Design the small gear that a geared motor uses to tilt a camera's head. Take the motor's mounting face as zero.

The shaft is 3 mm in diameter with two flats 2 mm apart, from 0.7 to 5.2 mm. A fixed wall at 5.5 mm stops the gear from leaving the shaft. It drives an acetal sector cut as part of a 42-tooth wheel: module 0.5, 20° pressure angle, profile shift −0.3. The sector's teeth lie from 1.9 to 5.1 mm, and the axes are 13.55 mm apart.

The motor gives at most 50 N mm, in either direction, for short moves at low speed. The gear runs indoors and should be quiet. 300,000 are needed each year.

The centre distance gives the tooth count: 0.5 × (42 + 12) / 2 = 13.5 mm, plus 0.05 mm of play. Twelve teeth at 20° would be undercut, so I shift the profile by +0.3, which also balances the sector's −0.3. The teeth are 0.05 mm thinner than nominal for backlash.

I mould it in PA6, which runs quietly against acetal; two unlike plastics wear less than a like pair. At 50 N mm the tooth force is 50 / 3 = 17 N. Over the sector's 3.2 mm face, with a form factor of about 0.3, that is 35 MPa at the root, for short moves only.

The gear fills the shaft from 0.7 to 5.2 mm and covers the sector's whole face. Its flatted bore is 0.08 mm tight, so it presses on. About 1.06 mm of wall remains between the bore's round sides and the tooth roots. Straight teeth and bore leave the mould in one draw.

CAD program (CadQuery, mm):

```python
"""Tilt pinion."""

from math import acos, cos, pi, radians, sin, tan
import cadquery as cq

TIGHT = 0.08
SHAFT_D, SHAFT_FLATS, SHAFT_L, SHOULDER = 3, 2, 5.2, 0.7
TILT_MODULE = 0.5
TILT_PINION = 12
TILT_SHIFT = 0.3


def level(z):
    return cq.Workplane("XY", origin=(0, 0, z))


def flatted(d, flats, z, length):
    section = level(z).circle(d / 2).extrude(length)
    return section.intersect(level(z).rect(flats, d + 1).extrude(length))


def gear(module, teeth, z, width, shift=0):
    """Involute teeth of 20 degrees, thinned for backlash."""
    pitch, angle = module * teeth / 2, radians(20)
    base, root, tip = pitch * cos(angle), pitch + module * (shift - 1.25), pitch + module * (shift + 1)
    start = max(base, root)
    middle = (2 * start + tip) / 3

    def flank(r, side):
        roll = acos(min(base / r, 1))
        half = (pi / 2 + 2 * shift * tan(angle) - 0.1) / teeth + tan(angle) - angle - tan(roll) + roll
        return r * cos(half), side * r * sin(half)

    tooth = (
        level(z)
        .moveTo(*flank(root - 0.2, -1))
        .lineTo(*flank(start, -1))
        .threePointArc(flank(middle, -1), flank(tip, -1))
        .lineTo(*flank(tip, 1))
        .threePointArc(flank(middle, 1), flank(start, 1))
        .lineTo(*flank(root - 0.2, 1))
        .close()
        .extrude(width)
    )
    wheel = level(z).circle(root).extrude(width)
    for i in range(teeth):
        wheel = wheel.union(tooth.rotate((0, 0, 0), (0, 0, 1), i * 360 / teeth))
    return wheel


module = TILT_MODULE
teeth = TILT_PINION
shift = TILT_SHIFT
end = SHAFT_L

wheel = gear(module, teeth, SHOULDER, end - SHOULDER, shift)
wheel = wheel.cut(flatted(SHAFT_D - TIGHT, SHAFT_FLATS - TIGHT, SHOULDER, end - SHOULDER))

result = wheel
```
